900 of these a year keep folding drone arms from drooping. The latch must open by thumb, in gloves, and snap shut by itself when the arm is raised.

Measure x outboard from the joint's butt face and z up from the arm's axis. The latch turns on a 3 mm pin at x = 10, z = 24.5, between ears 10.25 mm apart. The arm's flat top below it is at z = 19.5. A coil spring, 5 mm across, stands at x = 21.5 from z = 18 and should be 14 mm long when shut, pushing with 6 N.

The catch on the fixed side runs from x = -8 to 0, with its top at z = 27. Its back upper edge is rounded to 2 mm, and its front upper edge is bevelled.

The arm pulls with 65 N at rest and about 200 N in a hard landing. When the arm is folded, the latch must stay lined up with the catch. Expect spray and grit.

This is a small rocker with a hook at one end and a thumb pad at the other. I mill its profile from 7075-T6 flat bar, for hard edges at the hook, and anodise it. It is 10 mm wide, for 0.25 mm of play between the ears.

The hook's face stands at x = -8.15, 0.15 mm behind the catch, and reaches down to z = 22.5. It bears within about 2 mm of the pin's height, so the pull hardly turns the latch. A sloped nose ahead of it climbs the catch's bevel.

The thumb pad ends at x = 27, z = 38. Pressed by 18°, the hook's face clears the catch by about 1 mm, and a heel meets the arm's top and stops it there.

A toe at x = 2 to 4.5 rests on the same flat when the latch is shut. It takes the spring's push while the arm is folded and keeps the nose in line. A shallow 5.6 mm pocket holds the spring.

CAD program (CadQuery, mm):

```python
"""Latch."""

import math
import cadquery as cq

PAD_TOP = 19.5
CATCH_L = 8
CATCH_Z = 27
PIN_X = 10
PIN_Z = 24.5
PIN_D = 3
LATCH_W = 10
HOOK_PLAY = 0.15
HOOK_Z, HOOK_NOSE, LATCH_BACK, THUMB_X, THUMB_Z, LATCH_LIFT = 22.5, -15, 32, 27, 38, 18
TOE_XS = 2, 4.5  # the latch's toe rests on the pad, and keeps the hook's ramp in line with the catch while the arm is folded
SPRING_X = 21.5
SPRING_POCKET = 5.6
SPRING_HIGH = 32
TAIL_Z = 30

hook, lift = -CATCH_L - HOOK_PLAY, math.radians(LATCH_LIFT)
heel_z = PIN_Z - 3
heel_x = PIN_X + (PIN_Z - PAD_TOP + (heel_z - PIN_Z) * math.cos(lift)) / math.sin(lift)  # meets the seat when the hook is clear
outline = [(hook, CATCH_Z), (hook, HOOK_Z), (hook - 2, HOOK_Z), (HOOK_NOSE, CATCH_Z + 0.5), (HOOK_NOSE, LATCH_BACK), (PIN_X + 2, LATCH_BACK), (THUMB_X - 7, THUMB_Z),
           (THUMB_X, THUMB_Z), (THUMB_X, TAIL_Z), (heel_x, TAIL_Z), (heel_x, heel_z), (TOE_XS[1], PAD_TOP), (TOE_XS[0], PAD_TOP), (TOE_XS[0], CATCH_Z)]
latch = (
    cq.Workplane("XZ", origin=(0, LATCH_W / 2, 0))
    .polyline(outline).close()
    .moveTo(PIN_X, PIN_Z).circle(PIN_D / 2 + 0.05)
    .extrude(LATCH_W)
)
for corner, radius in ((0, 1.7), (9, 1.7), (4, 2), (5, 6), (6, 3), (7, 2), (13, 3)):
    x, z = outline[corner]
    latch = latch.edges(cq.selectors.NearestToPointSelector((x, 0, z))).fillet(radius)

spring_pocket = (
    cq.Workplane("XY", origin=(SPRING_X, 0, PIN_Z))
    .circle(SPRING_POCKET / 2)
    .extrude(SPRING_HIGH - PIN_Z)
)
result = latch.cut(spring_pocket)
```
